The lit mirror of a vanity desk is a box 1,036 mm wide, and it needs a base that spreads its weight on the desk's glass top. Depths are measured forward from the desk's rear edge.

- The mirror box stands at depth 30 to 97. With its base it weighs about 30 kg.
- The box's bottom rail holds M6 nuts at depth 62.5, at 0, ±225 and ±450 from the centreline. M6 x 35 bolts come from below and must reach 15 to 18 mm into the rail. Their heads are 14.5 across and 2 high.
- Felt pads 2 mm thick go underneath. Nothing hard may touch the glass.
- Steel supports run up the plane of the desk's rear edge.
- Front, ends and top are clad in mirror, 3.5 mm with its bed. The clad base may take up to 220 mm of the desk's depth.
- 600 a year; turning a board over costs labour.

Bolt heads under a base that stands on glass must be sunk. The core is 25 mm MDF with five 16 mm counterbores, 7 deep, in its underside. The 2 mm heads sit well inside them, and 18 mm of board remains under each head. A 35 mm bolt then reaches 17 mm into the rail.

In plan it is 1,063 x 166.5 mm. With cladding on both ends and the front, that becomes 1,070 x 170, within the 220 allowed and wider than the mirror box. The rear edge is flush with the desk's, so the steel supports pass it in a straight line.

The bolt holes are 7 mm for M6, which gives some play against the rail's nuts. Mirror covers every face that shows, so the board stays raw. It is sawn to size and machined only from the underside, without being turned over.

The part in FreeCAD (millimetres):

```python
"""Plinth core. Lies upside down: the bolts' heads sink into its underside.

The origin is the middle of the underside and y runs to the rear, so the desk's rear edge is at y = 83.25.
MIRROR_Y, CARRIER_Y, COVER_Y and RAIL_Y count from the desk's front edge.
"""

import FreeCAD as App
import Part
from FreeCAD import Vector

BOARD = 18
SHEET = 4
FACE_GLASS = 4
CLAD_GLASS = 3
BED, MAIN_BED = 0.5, 2  # silicone under a pane; the main mirror's beads are thick, so that its board can swell and shrink
CLAD = CLAD_GLASS + BED
BOLT_HOLE = 7
DEPTH = 550
PLINTH_W = 1070
PLINTH_D = 170
CORE_T = 25
CORE_W = PLINTH_W - 2 * CLAD
CORE_D = PLINTH_D - CLAD
MIRROR_D = 67
MIRROR_Y = 453
CARRIER_Y, COVER_Y = MIRROR_Y + FACE_GLASS + MAIN_BED, MIRROR_Y + MIRROR_D
RAIL_D = COVER_Y - SHEET - CARRIER_Y
RAIL_Y = CARRIER_Y + RAIL_D / 2
PLINTH_BOLTS, HEAD_BORE = (-450, -225, 0, 225, 450), 16
CORE_HOLES = [(x, RAIL_Y - DEPTH + CORE_D / 2) for x in PLINTH_BOLTS]

core = Part.makeBox(CORE_W, CORE_D, CORE_T, Vector(-CORE_W / 2, -CORE_D / 2, -CORE_T))
for x, y in CORE_HOLES:
    core = core.cut(Part.makeCylinder(BOLT_HOLE / 2, CORE_T, Vector(x, y, -CORE_T)))
    core = core.cut(Part.makeCylinder(HEAD_BORE / 2, CORE_T - BOARD, Vector(x, y, BOARD - CORE_T)))

result = core
Part.show(result)
```
